Design the body that holds the tilt drive of a cassette stage. X runs outward from the stage's centreline, Y back, Z up from the base plate.

- Tilt shaft along X at Y 102, Z 70. Its inner bearing, 28 × 8, fills X 20 to 28.
- Gearbox, 40 mm round, at Y 112.9, Z 29.4. Its face is at X 46, with a 26 mm pilot and four M4 threads on a 34 mm circle, at 45° to Y and Z; its body runs inward.
- Gears, up to X 68: on the tilt shaft a sector of 32.5 mm tip radius from X 58.5, with a 21 mm hub from X 46.5; on the gearbox a 23 mm pinion from X 58, with an 18 mm hub from X 49.
- Side plate on X 70: M4 screws at Y 56 and 139, Z 44 and 81; 4 mm dowels at (42, 22), (160, 22).
- Base plate: M4 screws at X/Y 58/52, 58/168, 30/90, 30/135; 4 mm dowels at 58/40, 58/156.
- Rear cover: M3 at X 58, Z 48, on a face at Y 152. It folds forward over the body's top at Z 87, with a 1.5 mm inner bend radius.

A moving block reaches X 17.5. A link swings from Y 66 back over the shaft, above Z 70 as far as Y 132 and above Z 87 beyond. Tooth force peaks at 811 N. Forty a year.

What matters most here is the 42 mm between shaft and gearbox, since it sets the gear mesh. One milled 6061 body therefore holds both the bearing seat and the gearbox pilot, bored in one set-up. At 40 a year a casting pattern would not pay.

The outer part is a tray from X 46 to 70 with a 6 mm wall that takes the gearbox screws. Its pocket has a 34 mm radius round the shaft, 1.5 mm clear of the sector's teeth. Above Z 53 the wall is cut away from Y 66 to 132, so that the link can swing and the sector's hub has room.

Inward, a sleeve with a 41 mm bore surrounds the gearbox. It carries the inner bearing's cheek, which runs from X 18.5 to 30 and so stays 1 mm from the moving block. A 1.5 mm lip stops the bearing, and 3 mm of metal remains above it. Between bearing seat and gearbox bore there is 42 − 14 − 20.5 = 7.5 mm.

The base dowels are reamed through the base plate.

The part in FreeCAD (millimetres):

```python
"""Drive housing right. Drawn in the brief's (Y, Z): the program's x, y and z are the brief's Y, Z and X."""

import FreeCAD as App
import Part
from FreeCAD import Vector
from math import cos, radians, sin

X, Y, Z = Vector(1, 0, 0), Vector(0, 1, 0), Vector(0, 0, 1)
PITCH = {2.5: 0.45, 3: 0.5, 4: 0.7, 5: 0.8}
CLEAR = {2.5: 2.9, 3: 3.4, 4: 4.5, 5: 5.5, 6: 6.6}
LEAD_IN = 0.4
BEARING_D = 28
DOWEL_D, DOWEL_L = 4, 12
DEPTH_PLAY = 0.5  # under the tip of a dowel
TILT_AT = TILT_Y, TILT_Z = 102, 70
SIDE_X = 70
FOOT_Y, FOOT_H, TOWER_Y, TOWER_H, NOSE_R = (31, 180), 35, (40, 152), 87, 10
STEP_R = 6.5  # inside corners of the steps
SIDE_SCREWS = [(y, z) for y in (56, 139) for z in (44, 81)]
SIDE_DOWELS = [(42, 22), (160, 22)]
HOUSING_X, WALL_T, FRONT_BLOCK_Y = 46, 6, 66
CHEEK_X, CHEEK_Y, CHEEK_H, CHEEK_R = (18.5, 30), (84, 141), 53, 17
INNER_BEARING_X = 20
BASE_T = 5
HOUSING_SCREWS = [(58, 52), (58, 168), (30, 90), (30, 135)]
BASE_DOWELS = [(58, 40), (58, 156)]  # reamed through plate and housing screwed together, which then stay a pair
POST_X = -7
BEND_R = 1.5
COVER_SCREW_Z, COVER_SCREW_XS = 48, (POST_X, 58)
MODULE = 1
PINION_TEETH = 21
WHEEL_TEETH = 63
MESH_ANGLE = -75
GEAR_CENTRES = MODULE * (PINION_TEETH + WHEEL_TEETH) / 2
MOTOR_AT = TILT_Y + GEAR_CENTRES * cos(radians(MESH_ANGLE)), TILT_Z + GEAR_CENTRES * sin(radians(MESH_ANGLE))
GEARBOX_D = 40
GEARBOX_PILOT = 26
GEARBOX_PCD = 34


def level(spots, z):
    return [Vector(x, y, z) for x, y in spots]


def polar(radius, angle, centre=(0, 0)):
    return centre[0] + radius * cos(radians(angle)), centre[1] + radius * sin(radians(angle))


def bolt_circle(diameter, centre=(0, 0)):
    return [polar(diameter / 2, 45 + 90 * k, centre) for k in range(4)]


def prism(corners, z, height):
    """A prism on square corners (x, y, radius), counterclockwise; radius 0 leaves a corner sharp."""
    points = level([(x, y) for x, y, _ in corners], z)
    edges, ends = [], []
    for i, (_, _, radius) in enumerate(corners):
        point = points[i]
        back = (points[i - 1] - point).normalize()
        ahead = (points[(i + 1) % len(points)] - point).normalize()
        start, end = point + back * radius, point + ahead * radius
        if radius:
            inward = back + ahead
            middle = point + inward * (radius * (1 - cos(radians(45))))
            arc = Part.Arc(start, middle, end).toShape()
        else:
            arc = None
        ends.append((start, arc, end))
    for i, (start, arc, end) in enumerate(ends):
        if arc:
            edges.append(arc)
        edges.append(Part.LineSegment(end, ends[(i + 1) % len(ends)][0]).toShape())
    return Part.Face(Part.Wire(edges)).extrude(Vector(0, 0, height))


def span(xs, ys, radius, z, height):
    """A rounded block between two x and two y."""
    corners = [(xs[0], ys[0]), (xs[1], ys[0]), (xs[1], ys[1]), (xs[0], ys[1])]
    return prism([(x, y, radius) for x, y in corners], z, height)


def drill(diameter, depth, mouth, out=Z):
    """A hole whose mouth lies at the point and opens toward `out`."""
    return [Part.makeCylinder(diameter / 2, depth, mouth, -out)]


def tap(size, depth, mouth, out=Z):
    """A blind thread; the tap drill goes three pitches deeper."""
    return drill(size, depth, mouth, out) + drill(size - PITCH[size], depth + 3 * PITCH[size], mouth, out)


def dowel_hole(diameter, dowel_depth, mouth, out=Z):
    """A blind reamed hole; its pilot goes deeper."""
    return (drill(diameter, dowel_depth + DEPTH_PLAY, mouth, out)
            + drill(diameter - 0.2, dowel_depth + 3 * DEPTH_PLAY, mouth, out))


def sink(hole, top, mouth, out=Z):
    return [Part.makeCone(top / 2, hole / 2, (top - hole) / 2, mouth, -out)]


def seat(diameter, depth, mouth, out=Z, lead_in=LEAD_IN):
    return drill(diameter, depth, mouth, out) + sink(diameter, diameter + 2 * lead_in, mouth, out)


def bracket(z, height):
    (toe, heel), (front, back) = FOOT_Y, TOWER_Y
    return prism([(toe, 0, 0), (heel, 0, 0), (heel, FOOT_H, 0), (back, FOOT_H, STEP_R),
                  (back, TOWER_H, BEND_R + 0.5), (front, TOWER_H, NOSE_R),
                  (front, FOOT_H, STEP_R), (toe, FOOT_H, 0)], z, height)


def make_drive_housing_right():
    sector_room = MODULE * (WHEEL_TEETH / 2 + 1) + 1.5
    gap = FRONT_BLOCK_Y, TILT_Y + 30
    housing = bracket(HOUSING_X, SIDE_X - HOUSING_X)
    housing = housing.cut(span(gap, (CHEEK_H, TOWER_H + 20), STEP_R, HOUSING_X, SIDE_X - HOUSING_X))

    # room for the gears
    floor = HOUSING_X + WALL_T
    housing = housing.cut(span(gap, (7, TOWER_H + 20), STEP_R, floor, SIDE_X))
    housing = housing.cut(Part.makeCylinder(sector_room, SIDE_X, Vector(*TILT_AT, floor)))

    # sleeve round the gearbox
    sleeve = Part.makeBox(CHEEK_Y[1] - CHEEK_Y[0], CHEEK_H, HOUSING_X - CHEEK_X[0],
                          Vector(CHEEK_Y[0], 0, CHEEK_X[0]))

    # inner cheek
    cheek_back = TILT_Y + CHEEK_R + 1
    cheek = prism([(CHEEK_Y[0], 0, 0), (CHEEK_Y[1], 0, 0), (CHEEK_Y[1], CHEEK_H, 0), (cheek_back, CHEEK_H, 7),
                   (cheek_back, TOWER_H, CHEEK_R), (CHEEK_Y[0], TOWER_H, CHEEK_R)],
                  CHEEK_X[0], CHEEK_X[1] - CHEEK_X[0])
    housing = housing.fuse(sleeve).fuse(cheek).removeSplitter()

    holes = []
    bearing = Vector(*TILT_AT, CHEEK_X[1])
    holes += seat(BEARING_D, CHEEK_X[1] - INNER_BEARING_X, bearing)
    holes += drill(BEARING_D - 4, CHEEK_X[1] - CHEEK_X[0], bearing)
    holes += seat(GEARBOX_D + 1, HOUSING_X - CHEEK_X[0], Vector(*MOTOR_AT, CHEEK_X[0]), -Z)
    holes += drill(GEARBOX_PILOT, WALL_T, Vector(*MOTOR_AT, floor))
    for point in level(bolt_circle(GEARBOX_PCD, MOTOR_AT), floor):
        holes += drill(CLEAR[4], WALL_T, point)
    for point in level(SIDE_SCREWS, SIDE_X):
        holes += tap(4, 12, point)
    for point in level(SIDE_DOWELS, SIDE_X):
        holes += drill(DOWEL_D, DOWEL_L / 2, point)
        holes += drill(DOWEL_D - 0.2, DOWEL_L / 2 + 1.5, point)
    for x, y in HOUSING_SCREWS:
        holes += tap(4, 9, Vector(y, 0, x), -Y)
    for x, y in BASE_DOWELS:
        holes += dowel_hole(DOWEL_D, DOWEL_L - BASE_T, Vector(y, 0, x), -Y)
    holes += tap(3, 6, Vector(TOWER_Y[1], COVER_SCREW_Z, COVER_SCREW_XS[1]), X)
    for hole in holes:
        housing = housing.cut(hole)
    return housing.removeSplitter()


result = make_drive_housing_right()
Part.show(result)
```
